A shaker tray drops onto its table and must sit there without play. This part locates it in both directions; a second seat elsewhere only stops it from turning.

Heights are from the table's top face.
- The table is 8 mm aluminium, reached only from above at this stage.
- The tray is anodised aluminium, 5 mm thick. Its seat is a round hole, 19 mm across at the underside, narrowing upward by 14 degrees per side.
- Glide strips with their tops at 6.0 mm carry the rear of the seated tray. They must not hold its front off this part.
- For unloading, the tray rises until its underside is at 12.2 mm, then slides away over this part.

The tray with its load weighs 19.5 kg and circles at 400 rpm on a 12.5 mm radius, which gives a side force of about 430 N that turns with it. Spills and ethanol reach the spot. One per machine, 800 a year.

A cone matching the seat takes up all play, and turning makes it in one go from bar. Stainless 303 cuts well and stands spills.

The flank has the seat's 14 degrees. At 6 mm height it is 19.04 mm across, 0.04 mm more than the hole, so the tray seats here about 0.08 mm above the strips. An error of 0.04 mm on either diameter would use that up and let the strips hold it off the taper. So errors may only raise the tray: at that height the cone is turned to between 19.04 and 19.09 mm, the hole is cut to between 18.95 and 19.00 mm at the underside, and the strips' tops lie no higher than 6.0 mm. At most the tray then seats 0.28 mm above 6 mm.

The cone ends at 11 mm, 1.2 mm below the raised tray. A 0.8 mm chamfer leads the tray on as it comes down.

Below, a foot 24 mm across and 5 mm high stays under the tray and spreads the tilting load. One countersunk M5 screw from above holds it, flush with the top. To keep 430 N from sliding the foot at a friction of 0.15, it must clamp with about 2.9 kN, which an M5 screw gives.

The model, in CadQuery:

```python
"""Tray cone."""

from math import radians, tan
import cadquery as cq

CLEAR = {3: 3.4, 4: 4.5, 5: 5.5, 6: 6.6}  # clearance holes
SUNK = 2.24  # ISO 10642 head over thread diameter
STRIP_T = 6
TRAY_T = 5
CONE_D = 19
CONE_TAPER = 14
CONE_LEAD = 0.8
CONE_GRIP = 0.02
CONE_BASE = 20
CONE_FOOT = STRIP_T - 1
SLOPE = tan(radians(CONE_TAPER))

CONE_TOP = STRIP_T + TRAY_T
CONE_PROFILE = [(CONE_D / 2 + CONE_GRIP + (STRIP_T - z) * SLOPE, z) for z in (CONE_FOOT, CONE_TOP - CONE_LEAD)]  # half width, height

result = (
    cq.Workplane("XZ")
    .polyline([
        (0, 0),
        (CONE_BASE / 2 + 2, 0),
        (CONE_BASE / 2 + 2, CONE_FOOT),
        *CONE_PROFILE,
        (CONE_PROFILE[1][0] - CONE_LEAD, CONE_TOP),
        (0, CONE_TOP),
    ])
    .close()
    .revolve(360, (0, 0), (0, 1))
    .faces(">Z")
    .workplane()
    .cskHole(CLEAR[5], SUNK * 5, 90)
)
```
